Two upright frames in a construction toy stand with their inner faces 50 mm apart and need a tie between them. It is used once in the vehicle and once in the launcher's tower.

Take the middle of the 7.8 mm hole in the left frame's inner face as datum; the matching hole is straight across, 50 mm away. The left joint should need no loose part. The right one is closed by a standard pin, 15 mm long and 7.6 mm across (7.96 mm over its ribs), half of which enters the tie. Round its middle the pin has a flange 8.3 mm across and 0.6 mm thick, and half of that thickness must sink into the tie.

In the vehicle a filled bottle can rest its shoulder on the tie, along the edge 5 mm above and 5 mm behind the datum's axis, with at most 5 N. Children should be able to plug other pieces into it from above and from the side, on the 10 mm grid. Water will run over it. We need 100,000 a year.

The tie is a 10 mm square bar, 50 mm long, which puts its edge where the bottle rests. A ribbed peg 5 mm long on one end plugs straight into the left frame. The other end has a socket 8 mm deep, enough for the pin's 7.5 mm half.

Holes in both directions can't cross at one place without leaving too little bar, so they take turns: three one way at 5, 25 and 45 mm, and two the other way at 15 and 35 mm. Once the tie is fitted, the pin in its socket blocks the hole at 45 mm, so four stay free for other pieces. In the vehicle, though, the bottle lies only about 3 mm above the two upright ones, at 15 and 35 mm. There they take pieces from below but not from above, so that need is missed. To meet it, each vehicle must get a second tie 30 mm further forward, where the bottle is about 20 mm up, which makes 150,000 ties a year. Strength isn't a problem. The bottle's 5 N at mid-span gives 5 × 50/4 = 63 N·mm, under 2 MPa even at a hole.

I mould it in ABS, with slides for the cross holes, the peg and the socket. Round each cross hole both faces are sunk 2.4 mm, down to a 9.8 mm tube, so the walls there stay thin and don't sink.

CAD program (build123d, mm):

```python
"""Dual rod. x runs from the datum to the right frame; y is up in the vehicle, z is up in the tower."""

from math import copysign, radians, tan
from build123d import *

PITCH = 10
HALF = PITCH / 2
DRAFT = 0.6
HOLE_D = 7.8
HOLE_LAND, HOLE_FLARE = 2.4, 0.05  # straight to each side of the middle, then drafted
MOUTH_D, MOUTH_DEPTH, SOCKET_MOUTH = 8.5, 0.6, 0.3
LEAD_IN = 0.4
SOCKET_DEPTH = 8
PEG_PLAY = 0.2
RIB_GRIP, GRIP_RIB_WIDTH, GRIP_RIB_RAMP = 0.16, 0.6, 0.8  # only their ribs grip; the thin tube of a peg or pin springs between its three
PEG_D, PEG_LENGTH, PEG_BORE = HOLE_D - PEG_PLAY, 5, 5.6
RECESS_DEPTH, RECESS_WIDTH, RECESS_TUBE_D = 2.4, 7.8, 9.8
SHORT_ROD = 5 * PITCH
SLOPE = tan(radians(DRAFT))
CUT = Mode.SUBTRACT
UP = (Align.CENTER, Align.CENTER, Align.MIN)
FROM_END = (Align.MIN, Align.CENTER)


def facing(origin, z_dir, x_dir=None):
    return Location(Plane(origin, x_dir=x_dir, z_dir=z_dir))


def grid(length):
    """The hole positions along a bar."""
    return list(range(int(HALF), int(length), PITCH))


def end_places(x, ys, way):
    return [facing((x, y, 0), (way, 0, 0), (0, 1, 0)) for y in ys]


def side_places(xs, y, way):
    return [facing((x, y, 0), (0, way, 0), (1, 0, 0)) for x in xs]


def outline(points, plane=Plane.XY):
    with BuildSketch(plane) as sketch:
        Polygon(*points, align=None)
        if sketch.face().normal_at().Z < 0:
            Polygon(*points[::-1], align=None, mode=Mode.REPLACE)
    return sketch.sketch


def slab(sketch):
    """One pitch thick, drafted both ways from the parting line in its middle."""
    extrude(sketch, amount=HALF, taper=DRAFT)
    mirror(about=Plane.XY)


def bar(length, width=PITCH):
    with BuildSketch() as plan:
        Rectangle(length, width, align=FROM_END)
    slab(plan.sketch)


def hole_end(face, land):
    """The (radius, z) profile of a hole from the end of its land out through its mouth."""
    r, floor = HOLE_D / 2, face - MOUTH_DEPTH
    return [(r, land), (r + HOLE_FLARE, floor), (MOUTH_D / 2 - HOLE_FLARE, floor), (MOUTH_D / 2, face), (0, face)]


def drill(profile, places):
    with Locations(*places):
        add(revolve(outline(profile, Plane.XZ), Axis.Z, mode=Mode.PRIVATE), mode=CUT)


def through_holes(places):
    upper = hole_end(HALF, HOLE_LAND)
    drill(upper + [(r, -z) for r, z in upper[::-1]], places)


def sockets(places, depth=SOCKET_DEPTH, floor_chamfer=0):
    r = HOLE_D / 2
    floor = [(r - floor_chamfer, -depth), (r, floor_chamfer - depth)] if floor_chamfer else [(r, -depth)]
    drill([(0, -depth), *floor, (r, -SOCKET_MOUTH - LEAD_IN / 2), (r + LEAD_IN / 4, -SOCKET_MOUTH), (MOUTH_D / 2, -SOCKET_MOUTH), (MOUTH_D / 2, LEAD_IN), (0, LEAD_IN)], places)


def grip_ribs(face_d, crest_d, low, high, count):
    """Ribs that stand on a round face, inward or outward, with sloping flanks and ramped ends."""
    crest, way = crest_d / 2, copysign(1, crest_d - face_d)
    foot = face_d / 2 - way * 2 * HOLE_FLARE
    with BuildPart(mode=Mode.PRIVATE) as rib:
        revolve(outline([(foot, low), (crest, low + GRIP_RIB_RAMP), (crest, high - GRIP_RIB_RAMP), (foot, high)], Plane.XZ.rotated((0, 0, -45))), Axis.Z, 90)
        ridge_line = crest + way * GRIP_RIB_WIDTH / 2
        extrude(outline([(ridge_line, 0), (ridge_line - way, 1), (ridge_line - way, -1)]), amount=2 * PITCH, both=True, mode=Mode.INTERSECT)
    return [Rot(0, 0, a) * rib.part for a in range(0, 360, 360 // count)]


def peg_ribs(low, high):
    return grip_ribs(PEG_D, HOLE_D + RIB_GRIP, low, high, 3)


def pegs(places, cored=PEG_LENGTH):
    ribs = peg_ribs(0, PEG_LENGTH - LEAD_IN)
    with Locations(*places):
        add(ribs)
        with Locations((0, 0, -LEAD_IN)):
            Cylinder(PEG_D / 2, PEG_LENGTH, align=UP)
        with Locations((0, 0, PEG_LENGTH - LEAD_IN)):
            Cone(PEG_D / 2, PEG_D / 2 - LEAD_IN, LEAD_IN, align=UP)
        with Locations((0, 0, PEG_LENGTH - cored)):
            Cone(PEG_BORE / 2 - cored * SLOPE, PEG_BORE / 2, cored, align=UP, mode=CUT)


def dual_rod(length):
    """Holes in two directions by turns, a peg at one end and a socket at the other."""
    bar(length)
    through_holes([(x, 0) for x in grid(length)[::2]])
    through_holes(side_places(grid(length)[1::2], 0, 1))
    pegs(end_places(0, [0], -1))
    sockets(end_places(length, [0], 1))


def recesses(place, shape):
    """Cores a bar out on both faces, round the tube of the cross hole at place."""
    with BuildPart(mode=Mode.PRIVATE) as recess:
        extrude(Plane.XY.offset(HALF - RECESS_DEPTH) * shape, amount=RECESS_DEPTH)
        with Locations(place):
            Cylinder(RECESS_TUBE_D / 2, 2 * PITCH, mode=CUT)
        mirror(about=Plane.XY)
    add(recess.part, mode=CUT)


with BuildPart() as part:
    dual_rod(SHORT_ROD)
    for place in side_places(grid(SHORT_ROD)[1::2], 0, 1):
        with BuildSketch(mode=Mode.PRIVATE) as recess:
            with Locations(place.position):
                Rectangle(PITCH - LEAD_IN, RECESS_WIDTH)
        recesses(place, recess.sketch)

result = part.part
```
